- Protects a drone motor's three leads where they pass through a metal plug into a hollow arm, and holds their connector. The connector is already soldered on.
- Datum: the arm's centre line and the metal plug's inner face.
- Channel in the plug: 17 mm long, 12 wide, 6.5 high, corners 3.2 mm, floor 8.8 mm above the centre line. It is open at the top through a gap 10 mm wide.
- Leads: 2.2 mm each, side by side, 11.2 mm above the centre line. They spread to a pitch of 3.5 mm at the connector.
- Connector body: 13.3 x 5.3 mm, 6 mm long, two corners cut. It sits inward of the plug and must travel with it.
- Arm's bore: an octagon 22 x 35 mm with 6.6 mm chamfers.
- Warm leads, constant vibration. 900 a year.

The connector can't pass through a closed hole, so the bush has to open. A slit 1 mm wide runs its full length from the top down to the lead hole. The leads are laid in sideways, and the bush is then squeezed down through the channel's 10 mm gap. Moulded EPDM is soft enough for that and stands the warmth.

The stem is 17 mm long and 0.1 mm a side larger than the channel, so it stays put by its own squeeze. One flat slot, 9.2 x 2.2 mm, takes the three leads and lets them spread to the connector's pitch.

At the inner end a larger head, 5.5 mm long, stops against the plug. It has a pocket 4 mm deep with the connector's keyed outline, 0.1 mm a side tight, so 2 mm of the body stays out to hold. The head keeps 0.2 mm from the arm's bore and slides in with the plug.

The part in build123d (millimetres):

```python
"""Lead bush. Opens at its slit to go round the phase wires, and lines their way. Its head, under z = 0, holds the leads' connector, which so goes in and out with the metal plug. Y points up from the arm's centre line; z = 0 is the metal plug's inner face."""

import math
from build123d import *

TUBE_W, TUBE_H, TUBE_CHAMFER, TUBE_R = 25, 38, 7.5, 3
TUBE_WALL = 1.5
MOUNT_TOP = 8.5
MOUNT_T = 3.5
MOUNT_PLUG_L, MOUNT_WAY_W, MOUNT_WAY_R, MOUNT_WAY_END = 17, 14, 3.2, 15
LEAD_WAY_W, LEAD_WAY_H, LEAD_WAY_MOUTH = 12, 6.5, 10  # open at the top: a motor's leads go in with their connector on, their bush squeezed past the lips
LEAD_WAY_LOW, PHASE_Z = MOUNT_TOP + 0.3, 11.2
BUSH_SQUEEZE, BUSH_PLAY, BUSH_SLIT, BUSH_WALL, BUSH_POCKET = 0.1, 0.2, 1, 1.5, 4
MR30 = (13.3, 5.3, 9, 6, 4)
PHASE_D = 2.2  # 18 AWG
MR30_PINS = 3.5


def octagon(grow, radius=None):
    """The tube's section, grown all round."""
    with BuildSketch(mode=Mode.PRIVATE) as section:
        Rectangle(TUBE_W + 2 * grow, TUBE_H + 2 * grow)
        chamfer(section.vertices(), TUBE_CHAMFER + grow * (2 - math.sqrt(2)))
        fillet(section.vertices(), radius or TUBE_R + grow)
    return section.sketch


MOUNT_WAYS = (  # width, from, to
    (LEAD_WAY_W, LEAD_WAY_LOW, LEAD_WAY_LOW + LEAD_WAY_H),  # the leads' channel in the metal plug
    (LEAD_WAY_MOUTH, LEAD_WAY_LOW, TUBE_H / 2 + MOUNT_WAY_R),  # its mouth
    (MOUNT_WAY_W, -MOUNT_WAY_END, MOUNT_TOP - MOUNT_T - 0.3),  # cooling air, below the leads' channel; not used here
)


def mount_way(width, low, high, grow=0):
    with BuildSketch(mode=Mode.PRIVATE) as opening:
        with Locations((0, (low + high) / 2)):
            RectangleRounded(width + 2 * grow, high - low + 2 * grow, MOUNT_WAY_R + grow)
    return opening.sketch


def keyed(width, thick):
    """The connector's section: two corners are cut off, so that it goes in one way only."""
    with BuildSketch(mode=Mode.PRIVATE) as section:
        Rectangle(width, thick)
        chamfer(section.vertices().group_by(Axis.X)[0], thick / 4)
    return section.sketch


plug_w, plug_t = MR30[:2]
with BuildPart() as bush:
    extrude(mount_way(*MOUNT_WAYS[0], BUSH_SQUEEZE), MOUNT_PLUG_L)
    with BuildSketch():
        with Locations((0, PHASE_Z - plug_t / 2 - BUSH_WALL)):
            RectangleRounded(plug_w + 2 * BUSH_WALL, TUBE_H, BUSH_WALL, align=(Align.CENTER, Align.MIN))
        add(octagon(-TUBE_WALL - BUSH_PLAY), mode=Mode.INTERSECT)
    extrude(amount=-BUSH_WALL - BUSH_POCKET)
    with BuildSketch(Plane.XY.offset(-BUSH_WALL)):
        with Locations((0, PHASE_Z)):
            add(keyed(plug_w - 2 * BUSH_SQUEEZE, plug_t - 2 * BUSH_SQUEEZE))
    extrude(amount=-BUSH_POCKET, mode=Mode.SUBTRACT)
    with BuildSketch():
        with Locations((0, PHASE_Z)):
            SlotCenterToCenter(2 * MR30_PINS, PHASE_D)
            Rectangle(BUSH_SLIT, TUBE_H, align=(Align.CENTER, Align.MIN))
    extrude(amount=MOUNT_PLUG_L, both=True, mode=Mode.SUBTRACT)

result = bush.part
```
